When a robot's lift is fully down, the metal plate on its front stops 30 mm above the deck so that no finger is crushed. The open gap looks unfinished and invites things to be pushed in. A filler is wanted.

- It hangs from the plate's lower edge, which is 134 mm long and 10 mm thick.
- It continues the plate's front face downwards and hides most of the gap.
- It must give way to a finger with hardly any force, and spring back.
- It must not touch the deck, over thousands of cycles.
- Indoors, grey like the plate, 100 pieces a year.

Only a soft part can fill a safety gap without closing it. A thin rubber flap does that, and EPDM keeps its spring and its colour for years.

The section is an L. Its foot, 10 wide and 2 thick, covers the plate's lower edge and gives the glue a full face. The flap is 1.5 thick, flush with the plate's front, and reaches 24 below the edge. That leaves 6 mm above the deck, so it never drags.

With a modulus of about 5 MPa, pushing the flap's end aside by 10 mm takes 3 × 5 × 37.7 × 10 / 22³ = 0.5 N over the whole length. A finger hardly feels it.

The section is constant, so the part is cut from an extruded profile at 134 mm. It needs no mould and no other work.

The part in CadQuery (millimetres):

```python
"""Face lip."""

import cadquery as cq

WEB_T = 10
FACE_W = 134
LIP_H, LIP_FOOT_T, LIP_T = 24, 2, 1.5  # a soft lip carries the face on down, and folds away from a finger


LIP_SECTION = [(0, 0), (0, -LIP_H), (LIP_T, -LIP_H), (LIP_T, -LIP_FOOT_T), (WEB_T, -LIP_FOOT_T), (WEB_T, 0)]


def make_face_lip():
    return cq.Workplane("YZ").polyline(LIP_SECTION).close().extrude(FACE_W / 2, both=True)


result = make_face_lip()
```
